On a racing quadcopter the bottom cover hangs 10 mm below the rotor arms. This spacer sets that distance, and it is also the nut for the screws that hold the arms.

Requirements:

- 10 mm between the arm's underside and the cover's upper face.
- From above, an M3 screw comes through deck and arm and enters 5 mm.
- From below, the cover's M3 screw enters 3.5 mm.
- Either screw can be undone while the other stays tight.
- A hard landing on one leg pulls the upper screw with about 90 N.
- Outdoor use, wet grass.
- 24,000 a year, eight to an aircraft.

The two screws use 8.5 of the 10 mm, and the 1.5 mm between them is too little for two blind holes with their drill points. So the thread runs right through, which is also one tapping pass instead of two.

The post is turned from 6061-T6 bar, 5 mm across, and anodised. Five millimetres of M3 thread carry 90 N at about 4 MPa.

The middle is waisted to 4.4 mm and no further, since the thread passes there too: 0.7 mm of wall is left around it. At each end a 1 mm land keeps the full diameter against arm and cover, with a 0.2 mm chamfer on the edge.

CAD program (build123d, mm):

```python
"""Short post."""

from build123d import *

SHORT_POST = 10
POST_D = 5
POST_LAND = 1
SHORT_WAIST = 4.4
UP = (Align.CENTER, Align.CENTER, Align.MIN)


def waisted(length, waist):
    """A post that narrows in one arc between a short land at each end."""
    r = POST_D / 2
    with BuildPart() as post:
        with BuildSketch(Plane.XZ):
            with BuildLine():
                Polyline((r, POST_LAND), (r, 0.2), (r - 0.2, 0), (0, 0), (0, length), (r - 0.2, length), (r, length - 0.2), (r, length - POST_LAND))
                ThreePointArc((r, length - POST_LAND), (waist / 2, length / 2), (r, POST_LAND))
            make_face()
        revolve(axis=Axis.Z)
    return post.part


with BuildPart() as post:
    add(waisted(SHORT_POST, SHORT_WAIST))
    Cylinder(1.5, SHORT_POST, align=UP, mode=Mode.SUBTRACT)  # M3

result = post.part
```
